Please design the right upper leg of a drawing compass, 300,000 a year. Datum: the pivot axis, leg hanging down, outward positive.

- Pivot: 2.96 mm sleeve, in a head slot 5.65 mm wide there, with its roof 7.3 mm up.
- Opposite leg: pivots 10 mm inward and must turn equally through 25° stub teeth, module 0.625, 16 to the circle. With both legs 5° out, one of your teeth is centred between the pivots. Travel is 1.4° inward to 35° outward, where the legs must stop each other.
- 33.3 down, 2.2 out: a 5.47 mm swivel on a parallel axis. Through it runs a 3 mm spindle with 3.5 mm ends, always square to the handle. A button straddles the leg, 5.6 mm between cheeks; beyond 3.9 mm above and below the swivel's axis its front cheek is set back 0.4 mm more, to let a grip pass.
- 93 down, 2.2 out: knee on a 2.96 mm sleeve. The fork is 2.6 mm wide, its floor 4 mm below the axis, its stop face 4.4 mm above.

Fingers pull the leg by its front. Misuse: 20 N outward or 10 N sideways, 127 mm down.

The misuse load bends the leg with 20 × 94 = 1,880 N mm at the swivel, just where hole and spindle slot take the metal away. That calls for metal. At this volume die-cast zinc gives teeth, stop lug and grip in one shot, and only the three bores are reamed.

The leg is 7.8 mm wide and 5.5 mm thick, which fits between the button's cheeks. A rounded bulge on the outer edge adds 1.4 mm of width beside the swivel's hole, and blends in with 8 mm radii so that no notch forms. The spindle's slot is 10 mm high for its swing, with 1 mm corners.

Pockets in the back leave 1.5 mm walls and save about 7 g. Four teeth cover the 36° of travel, and a lug above them meets the opposite one at 35°. The knee tongue is 2.5 mm thick with a 3.8 mm radius, so it turns clear of the fork's floor. Twenty-eight low dots on the front give grip.

The part in CadQuery (millimetres):

```python
"""Right leg."""

from math import acos, cos, radians, sin, sqrt, tan
import cadquery as cq

DRAFT, CORE_DRAFT = 1.5, 2
REACH = 40  # length of the side cores
EDGE_R = 0.5
PIVOT_X = 5
SPREAD = 5
LEG_OFFSET, SWIVEL_AT, KNEE_AT = 2.2, 33.3, 93
OPEN = 30  # further spread of each leg at the stop
LEG_W, LEG_CURVE_AT = 7.8, 19
LEG_T, LEG_WALL, TONGUE_T, TONGUE_R = 5.5, 1.5, 2.5, 3.8
LEG_POCKETS = ((6, 24.5, 1.8, 4), (42.5, 86.5, LEG_OFFSET, 4.8))  # in the back: from, to, middle, width
TEETH, SECTOR_TEETH, PRESSURE_ANGLE, ADDENDUM, BACKLASH, HUB_R = 16, 4, 25, 0.55, 0.12, 4.3  # stub teeth
LUG_FROM, LUG_TO, BULGE_AT, BULGE_R, BULGE_BLEND = 3.3, 4.9, 2, 3.3, 8
PASSAGE_W, PASSAGE_H, PASSAGE_R = 3.25, 10, 1
DOT_D, DOT_H, DOT_FIRST, DOT_PITCH, DOT_ROWS, DOT_GAUGE = 2, 0.4, 40.6, 3.55, 14, 3.1
KNEE_R = 4.4
SWIVEL_HOLE = 5.5
JOINT_BORE = 3
LEG_HOLES = ((0, 0, JOINT_BORE), (LEG_OFFSET, -SWIVEL_AT, SWIVEL_HOLE), (LEG_OFFSET, -KNEE_AT, JOINT_BORE))  # reamed: x, z, diameter


def drafted_box(x0, x1, width, height, draft):
    """The room that a side core leaves: width by height at its tip x0, widening toward x1."""
    grow = 2 * abs(x1 - x0) * tan(radians(draft))
    return (
        cq.Workplane("YZ", origin=(x0, 0, 0))
        .rect(width, height)
        .workplane(offset=x1 - x0)
        .rect(width + grow, height + grow)
        .loft(ruled=True)
    )


def drafted_plate(outline, thickness):
    """A plate about the XZ plane, widest at its middle, with sharp corners."""
    half = thickness / 2
    rim = outline.offset2D(-half * tan(radians(DRAFT)), "intersection")[0]
    front, back = [
        cq.Workplane(obj=cq.Solid.makeLoft([outline, rim.moved(cq.Location((0, y, 0)))], True))
        for y in (-half, half)
    ]
    return front.union(back)


def gear_tooth(angle, thickness):
    # An involute tooth along +x, turned by the angle
    pitch_r = PIVOT_X
    base_r = pitch_r * cos(radians(PRESSURE_ANGLE))

    def flank(r, side):
        roll = lambda r: tan(acos(min(base_r / r, 1))) - acos(min(base_r / r, 1))
        half = radians(90 / TEETH) - BACKLASH / 4 / pitch_r + roll(pitch_r) - roll(r)
        return r * cos(half), side * r * sin(half)

    root, tip_r = flank(base_r, 1)[1] + 0.03, pitch_r + ADDENDUM
    return (
        cq.Workplane("XZ")
        .transformed(rotate=(0, 0, angle))
        .moveTo(*flank(base_r, -1))
        .lineTo(HUB_R - 0.5, -root)
        .lineTo(HUB_R - 0.5, root)
        .lineTo(*flank(base_r, 1))
        .threePointArc(flank(pitch_r, 1), flank(tip_r, 1))
        .lineTo(*flank(tip_r, -1))
        .threePointArc(flank(pitch_r, -1), flank(base_r, -1))
        .close()
        .extrude(thickness / 2, both=True)
    )


def leg_passage():
    # Way through a right leg for the spindle as it swings
    return (
        drafted_box(-LEG_W / 2 - 1, REACH, PASSAGE_W, PASSAGE_H, CORE_DRAFT)
        .edges()
        .filter(lambda e: e.Length() > REACH)
        .fillet(PASSAGE_R)
        .rotate((0, 0, 0), (0, 1, 0), SPREAD)
        .translate((LEG_OFFSET, 0, -SWIVEL_AT))
    )


first_tooth = 1

inner, outer, shoulder = LEG_OFFSET - LEG_W / 2, LEG_OFFSET + LEG_W / 2, KNEE_R - KNEE_AT
dot_r = (DOT_D**2 / 4 + DOT_H**2) / (2 * DOT_H)

crown = (HUB_R * cos(radians(10)), HUB_R * sin(radians(10)))
throat = (inner, -sqrt(HUB_R**2 - inner**2))

# The bulge makes up for the swivel's hole, under the button
bulge_x = LEG_OFFSET + BULGE_AT
blend_dx = outer + BULGE_BLEND - bulge_x
blend_dz = sqrt((BULGE_R + BULGE_BLEND) ** 2 - blend_dx**2)
share = BULGE_R / (BULGE_R + BULGE_BLEND)
bulge_end_x, bulge_end_dz = bulge_x + share * blend_dx, share * blend_dz

outline = (
    cq.Workplane("XZ")
    .moveTo(*throat)
    .lineTo(inner, shoulder)
    .lineTo(outer, shoulder)
    .lineTo(outer, -SWIVEL_AT - blend_dz)
    .tangentArcPoint((bulge_end_x, -SWIVEL_AT - bulge_end_dz), relative=False)
    .threePointArc((bulge_x + BULGE_R, -SWIVEL_AT), (bulge_end_x, -SWIVEL_AT + bulge_end_dz))
    .tangentArcPoint((outer, -SWIVEL_AT + blend_dz), relative=False)
    .lineTo(outer, -LEG_CURVE_AT)
    .tangentArcPoint(crown, relative=False)
    .threePointArc((-HUB_R, 0), throat)
    .close()
)
leg = (
    drafted_plate(outline.val(), LEG_T)
    .edges("<Y or >Y")
    .filter(lambda e: e.Center().z > shoulder + 1)
    .chamfer(0.3)
)

# gear sector, and the lug that meets the other leg's at full spread
for i in range(SECTOR_TEETH):
    leg = leg.union(gear_tooth(180 - SPREAD + (first_tooth - i) * 360 / TEETH, LEG_T - 0.2))
lug = (
    cq.Workplane("XZ")
    .transformed(rotate=(0, 0, -SPREAD - OPEN))
    .polyline([(-PIVOT_X, LUG_TO), (-PIVOT_X, LUG_FROM), (-3.3, 2), (0, 0), (1.5, 3.7), (-2, 5)])
    .close()
    .extrude(LEG_T / 2 - 0.1, both=True)
)
leg = leg.union(lug)

# tongue
tongue = (
    cq.Workplane("XZ", origin=(LEG_OFFSET, 0, -KNEE_AT))
    .moveTo(-TONGUE_R, 0)
    .threePointArc((0, -TONGUE_R), (TONGUE_R, 0))
    .lineTo(TONGUE_R, KNEE_R + 0.5)
    .lineTo(-TONGUE_R, KNEE_R + 0.5)
    .close()
)
leg = leg.union(drafted_plate(tongue.val(), TONGUE_T))

dots = (
    cq.Workplane("XZ", origin=(0, dot_r - DOT_H - LEG_T / 2, 0))
    .pushPoints(
        [
            (LEG_OFFSET + side * DOT_GAUGE / 2, -DOT_FIRST - row * DOT_PITCH)
            for side in (-1, 1)
            for row in range(DOT_ROWS)
        ]
    )
    .sphere(dot_r, combine=False)
)
leg = leg.union(dots)

for start, end, middle, width in LEG_POCKETS:
    pocket = (
        cq.Workplane("XZ", origin=(middle, LEG_T / 2, -(start + end) / 2))
        .slot2D(end - start, width, 90)
        .extrude(LEG_T - LEG_WALL, taper=2 * DRAFT)
        .faces("<Y")
        .edges()
        .fillet(EDGE_R)
    )
    leg = leg.cut(pocket)

for x, z, d in LEG_HOLES:
    leg = leg.cut(cq.Workplane("XZ", origin=(x, 0, z)).circle(d / 2).extrude(LEG_T / 2, both=True))

leg = leg.cut(leg_passage())

result = leg
```
